A bar that pushes drones across a deck is driven from inside the deck's edge. Its outer bracket is joined to an inner steel plate by M4 screws, which travel along a narrow slot. This part keeps bracket and plate apart on each screw.

- Datum: the screw's axis, at the inner plate's outer face.
- The aluminium bracket's inner face lies 10 mm out.
- The slot's lower lip is 4.5 mm below the axis, its upper lip 7.9 mm above. Nothing may touch them over 450 mm of travel.
- Each screw is tightened to about 2 kN and carries up to 200 N sideways: the bar pushes with up to 140 N, 57 mm above the screws, and the two at the end nearer the drone, 34 mm apart, take four fifths of it.
- Rain and road salt reach it.
- Yearly need: 160.

The lower lip, 4.5 mm from the axis, sets the diameter. At 7 mm the sleeve passes it with 1 mm to spare. The bore is 4.5 mm, an easy fit on the M4 screw, and leaves 1.25 mm of wall. The length is the 10 mm between the two faces.

Both ends have a 0.3 mm outer chamfer, so the contact ring is 6.4 mm across with an area of 16 mm². The screw's 2 kN gives 123 MPa there. Stainless 304 carries that and stands the salt; a nylon sleeve would creep and let the screw go slack. Of the bar's 140 N, 112 N falls on the nearer pair of screws: 56 N along the slot on each, and 112 x 57 / 34 = 188 N up or down from the lever, together about 200 N. At a friction of 0.15 each clamped face holds 300 N, half as much again, so nothing slips while the screws are tight.

It is a round part with one hole, so it is faced, drilled and parted off bright bar. The 7 mm outside stays as drawn.

The part in build123d (millimetres):

```python
"""Horn sleeve."""

from collections import namedtuple
from build123d import *

DECK_L = 2340
EDGE_Y = DECK_L / 2
BODY_L = 2286
WALL_Y = BODY_L / 2
Guide = namedtuple("Guide", "width high pitch screw hole head sink top gap wide long along across deep")
GUIDE_15 = Guide(15, 10, 40, 3, 3.5, 6, 4.5, 16, 4, 32, 42.1, 20, 25, 4)
HORN_GAP = 4
HANGER_Y = WALL_Y + GUIDE_15.top
HANGER_T = 5
SLEEVE_L = EDGE_Y + HORN_GAP - HANGER_Y - HANGER_T
UP = (Align.CENTER, Align.CENTER, Align.MIN)
CLEARANCE = {2.9: 3.2, 3: 3.4, 4: 4.5, 4.2: 4.5, 5: 5.5, 6: 6.6, 8: 9, 10: 11, 12: 13.5}
d = 7
bore = CLEARANCE[4]
length = SLEEVE_L

with BuildPart() as part:
    Cylinder(d / 2, length, align=UP)
    chamfer(part.edges().filter_by(GeomType.CIRCLE), 0.3)
    Cylinder(bore / 2, length, align=UP, mode=Mode.SUBTRACT)

result = part.part
```
